Garnet falls from a hopper into a dosing unit below it, and I need the piece that leads it down.

It is welded under the hopper's 2 mm stainless floor, round a 21 mm hole. Straight below, 136 mm from that floor's underside, is the top of the doser's inlet, a tube 25 mm outside. A bought rubber sleeve, 25 bore and 48 long, with two clips, will bridge the joint. The doser must come away without disturbing the hopper, and the two may be slightly out of line. On the way down the piece passes a slot 35 mm wide in a sheet cover. One per machine.

For the sleeve to grip both sides alike, the outlet has the doser's outside diameter, 25 mm. A 2 mm wall gives a bore of 21, flush with the hole in the floor. It also leaves 5 mm on each side in the cover's slot.

The tube is 132 mm long. That leaves a gap of 4 mm above the doser, so the two tubes do not touch when the two are a little out of line or the doser is taken off. The sleeve then has 22 mm on each end, enough for a clip.

It is sawn square from 304 tube, which welds to the hopper's floor and stands the damp. There is nothing else to make on it.

CAD program (CadQuery, mm):

```python
"""Hopper outlet."""

import cadquery as cq

SKIN = 2
HOPPER_Z = (2098, 2402)
FUNNEL = 45
FUNNEL_Z = HOPPER_Z[0] + 3 - FUNNEL
OUTLET = 25
OUTLET_GAP = 4
DOSER_Z = 1500
DOSER_TOP = 420

d = OUTLET
wall = SKIN
length = FUNNEL_Z - DOSER_Z - DOSER_TOP - OUTLET_GAP

pipe = cq.Workplane("XY").circle(d / 2).circle(d / 2 - wall).extrude(length)

result = pipe
```
